This cylinder measures the dose in a bottle-top dispenser and is thrown away when worn. Heights are from its foot.

- Piston: lip 24.94 mm across, for a 24.6 mm bore. Its skirt is 4 mm deep and 22.7 mm inside. It travels 52.6 mm for 25 ml, from 1.6 mm high; its head is 5.8 mm high.
- Accuracy 1.5% at 25 ml; a full push must leave little air behind, and bubbles must show.
- Valve block: the foot lands on a flat floor. A Luer female mouth of 4.29 mm stands 1.6 mm high, on a hub with a two-start 7.9x2.35 mm thread, in a well 11.8 mm across and 3.9 mm deep.
- Retainer in the mouth: barbs 25.3 mm across, 2.75 to 3.5 mm below the rim; it stands 1 mm above the rim.
- Room: 29.4 mm across, 67.2 mm high.
- 1 bar; dilute acids and alkalis; changed by hand; 15,000 a year.

A throwaway measuring cylinder has to be cheap, clear and true in its bore. Clear medical PP, injection moulded, gives that and resists the liquids.

The bore has no draft. Half a degree over the 52.6 mm stroke would widen it by 0.9 mm, and the piston's lip is only 0.34 mm oversize. A polished core lets the straight bore come off. The 1.3 mm wall carries 1 bar with 0.1 x 12.3 / 1.3 = 0.95 MPa.

The floor rises 4.3 mm, filling the piston's skirt, with the port on top, so a full push leaves little air behind.

Below, a Luer cone with a threaded collar lets the user change the cylinder by hand. The cone is 0.07 mm tight when the foot lands, so it seals there.

The retainer's groove is 0.4 mm deep and ramped on both sides, so that it strips off the core. The height of 65.6 mm leaves 0.6 mm above the retainer.

The model, in OpenSCAD:

```openscad
// Cylinder.

$fn = 96;

PLAY = 0.3;
LUER_TIP = 3.97;
LUER_TAPER = 0.06;
LUER_LEN = 9.2;
LUER_THREAD = 7.9;
LUER_COLLAR = 7;
BORE = 24.6;
CYLINDER_WALL = 1.3;
CYLINDER_H = 65.6;
LIP_LEN = 4;
FLOOR_RISE = LIP_LEN + PLAY;
HOOK_DEPTH = 3.2;
HOOK = 0.4;

r = BORE / 2;
out = BORE / 2 + CYLINDER_WALL;
root = (LUER_TIP + LUER_LEN * LUER_TAPER) / 2;
hook = CYLINDER_H - HOOK_DEPTH;
tip = FLOOR_RISE - LUER_LEN;
collar = FLOOR_RISE - LUER_COLLAR;
floor = FLOOR_RISE + CYLINDER_WALL;
moat = r - 1.1;

function xy(point) = [point[0], point[1]];
function unit(v) = v / norm(v);

// The arc that rounds corner c between its neighbours a and b.
function arc(a, c, b, radius, steps = 12) =
    let (
        u = unit(a - c),
        v = unit(b - c),
        angle = acos(u * v),
        centre = c + unit(u + v) * radius / sin(angle / 2),
        start = c + u * radius / tan(angle / 2) - centre,
        from = atan2(start[1], start[0]),
        sweep = sign(cross(-u, v)) * (180 - angle)
    )
    [for (i = [0 : steps])
        centre + radius * [cos(from + sweep * i / steps), sin(from + sweep * i / steps)]];

// Revolves (radius, height) points about the z axis; a third number rounds that corner.
module turn(profile) {
    n = len(profile);
    rotate_extrude()
        polygon([
            for (i = [0 : n - 1])
                each len(profile[i]) == 3
                    ? arc(xy(profile[(i + n - 1) % n]), xy(profile[i]), xy(profile[(i + 1) % n]), profile[i][2])
                    : [profile[i]]
        ]);
}

turn([
    // Luer male lock
    [1.2, tip], [LUER_TIP / 2, tip], [root, FLOOR_RISE], [LUER_THREAD / 2, FLOOR_RISE],
    [LUER_THREAD / 2, collar], [5.5, collar], [5.6, FLOOR_RISE],
    [moat - 1.45, FLOOR_RISE, 0.4], [moat - 1.3, 0], [out, 0, 0.6], [out, CYLINDER_H],
    [r + 0.35, CYLINDER_H], [r, CYLINDER_H - 1],
    // the retainer's groove, ramped both ways to strip from the core
    [r, hook + 1.1], [r + HOOK, hook + 0.5], [r + HOOK, hook - 0.6], [r, hook - 1.4],
    [r, CYLINDER_WALL], [moat, CYLINDER_WALL], [moat - 0.15, floor, 0.3], [1.35, floor]
]);
```
